A lathe's control panel swings forward on two torque hinges of 3 N m each at its right rear edge. The operator takes hold of it at a recess in its right side, and this part forms that recess. It also carries a USB socket.

- The panel's side is 2 mm steel sheet with an opening 72 mm deep (front to back) and 528 mm high, its corners rounded to 2 mm.
- The opening starts 23 mm behind the panel's front, so that thumb and fingers can close round this edge.
- The hinges' pins stand 114 mm behind the panel's front and 6 mm inside the face of this same side.
- Inside the panel, 30 mm behind the side sheet and 5 mm round the opening are free.
- The USB socket needs a 22.5 mm hole, 36 mm behind the opening's front edge and 116 mm above its lower edge. Its rim stands 3 mm proud and must stay below the panel's side. Its body reaches 40 mm behind the rim's seat; at this spot 80 mm behind the side sheet are free.
- Oily air must not get into the panel, which holds electronics.
- 120 a year, without press tools.

The recess is a shallow pan behind the opening, laser-cut and folded from 2 mm steel. At 120 a year a drawn pan would not pay for its tool. Steel can be welded to the panel. Seam and corners must be tight against oily air. Powder coat covers both.

All four sides are folded up by 16 mm. Their ends butt against the back of the side sheet. The pan measures 76 x 532 mm outside, so with 2 mm walls its inside is 72 x 528 mm and runs flush into the opening, with no ledge to catch fingers or dirt. It takes only 2 of the 5 mm that are free round the opening.

From the panel's outer face to the pan's floor it is 16 mm, enough for fingertips to hook behind the front edge. The USB socket sits in the floor, in the middle of the width. Its 3 mm rim stays 13 mm below the panel's side, clear of anything that brushes past. Its body ends 54 mm behind the side sheet; with 80 mm free there, 26 mm remain for its cable to turn.

The pan sits in the panel's left side, not in the right one that the brief names, because that is the hinges' side. There a forward pull on the recess's front edge runs almost through the pins. A pull to the right has a lever of only about 102 mm, so the hinges' 6 N m take 59 N, held by the friction of a pinch alone. On the left a forward pull of 17 N at about 360 mm is enough. This departs from the brief, so the lead engineer has to agree to it before the panel is cut.

The designer of the panel's box is asked to move the opening, 72 x 528 mm, straight across to the left side, and to leave the right side whole. Wires run up the left side, held by a tie on its sheet, just where pan and socket now sit. Their designer is asked for another path that leaves 30 mm free behind the side sheet and 80 mm at the socket, and to lead the socket's cable from there.

The part in build123d (millimetres):

```python
"""Panel grip, where it stands in the lathe: x to the right, y to the rear, z up.
The panel's left side lies on x = 1170 and its front on y = -75; the opening starts at y = -52 and z = 1080."""

import math
from build123d import *

T = 2  # sheet; bends have an inside radius of one thickness
PANEL = (1170, 1542, 1035, 1656)
GRIP = (-52, 20, 1080, 1608)
GRIP_DEPTH = 16
DEVICE_HOLE = 22.5
USB = (-16, 1196)
X, Y, Z = Vector(1, 0, 0), Vector(0, 1, 0), Vector(0, 0, 1)
CUT = Mode.SUBTRACT


def across(axis, at):
    return {"X": Plane.YZ.offset(at), "Y": Plane.XZ.offset(-at), "Z": Plane.XY.offset(at)}[axis]


def along(axis):
    return {"X": X, "Y": Y, "Z": Z}[axis]


def rect(a0, a1, b0, b1, grow=0):
    """Its edges are numbered: 0 low in b, 1 high in a, 2 high in b, 3 low in a."""
    return [(a0 - grow, b0 - grow), (a1 + grow, b0 - grow), (a1 + grow, b1 + grow), (a0 - grow, b1 + grow)]


def rounds(axis, d, start, end, centres=((0, 0),), mode=Mode.ADD):
    with BuildSketch(across(axis, start)) as section:
        with Locations(*[tuple(c[:2]) for c in centres]):
            Circle(d / 2)
    extrude(section.sketch, end - start, dir=along(axis), mode=mode)


def bores(axis, d, start, end, centres=((0, 0),)):
    rounds(axis, d, start, end, centres, CUT)


def setback(angle, t, r):
    return (r + t if angle > 0 else r) * math.tan(math.radians(abs(angle)) / 2)


def bend_section(at, heading, side, angle, t, r):
    """Section of a bend that turns toward side, where the metal lies; and the point, heading and side after it."""
    centre = at + side * (r + t if angle > 0 else -r)
    hinge = Axis((0, 0, 0), heading.cross(side))
    outer, inner = ([centre + (p - centre).rotate(hinge, angle * k / 2) for k in range(3)] for p in (at, at + side * t))
    edges = [Edge.make_three_point_arc(*outer), Edge.make_line(outer[2], inner[2]), Edge.make_three_point_arc(*inner[::-1]), Edge.make_line(inner[0], outer[0])]
    return Face(Wire(edges)), outer[2], heading.rotate(hinge, angle), side.rotate(hinge, angle)


def leg_section(at, heading, side, length, t):
    return Face(Wire.make_polygon([at, at + heading * length, at + heading * length + side * t, at + side * t]))


def sheet(axis, at, inward, outline, flanges, t=T, r=None):
    """A panel with its outer face at `at` and its metal toward inward (1 or -1). flanges: {edge: [(angle, length), ...]};
    a leg may add how far it stops short of the edge's first and second corner. Box corners meet edge to edge."""
    r, plane, normal, n = r or t, across(axis, at), along(axis) * inward, len(outline)
    corners = [plane.from_local_coords(p) for p in outline]
    ways = [(corners[(k + 1) % n] - corners[k]).normalized() for k in range(n)]
    up = sum((corners[k - 1].cross(corners[k]) for k in range(n)), Vector()).normalized()
    outs = [w.cross(up) for w in ways]
    backs = [setback(flanges[k][0][0], t, r) if k in flanges else 0 for k in range(n)]
    base = [corners[k] - ways[k - 1] * (backs[k] / ways[k - 1].dot(outs[k])) - ways[k] * (backs[k - 1] / ways[k].dot(outs[k - 1])) for k in range(n)]
    solids = [Solid.extrude(Face(Wire.make_polygon(base)), normal * t)]
    for k, legs in flanges.items():
        way, span = ways[k], (corners[(k + 1) % n] - corners[k]).length
        first, last = (base[k] - corners[k]).dot(way), (base[(k + 1) % n] - corners[k]).dot(way)
        point, heading, side = corners[k] - outs[k] * backs[k], outs[k], normal
        for i, (angle, length, *short) in enumerate(legs):
            short = short or (0, 0)
            first, last = max(first, short[0]), min(last, span - short[1])
            closes = [(r - 0.1) * (i == 0 and angle == 90 and not s and j % n in flanges) for s, j in zip(short, (k - 1, k + 1))]
            section, point, heading, side = bend_section(point, heading, side, angle, t, r)
            solids.append(Solid.extrude(section.translate(way * first), way * (last - first)))
            flat = length - setback(angle, t, r) - (setback(legs[i + 1][0], t, r) if i + 1 < len(legs) else 0)
            solids.append(Solid.extrude(leg_section(point + way * (first - closes[0]), heading, side, flat, t), way * (last - first + sum(closes))))
            point += heading * flat
    add(solids)


def all_round(*legs):
    return {k: list(legs) for k in range(4)}


with BuildPart() as grip:  # in the panel's left side, far from the hinges
    sheet("X", PANEL[0] + GRIP_DEPTH + T, -1, rect(*GRIP, T), all_round((90, GRIP_DEPTH)))
    bores("X", DEVICE_HOLE, PANEL[0] + GRIP_DEPTH, PANEL[0] + GRIP_DEPTH + T, [USB])

result = grip.part
```
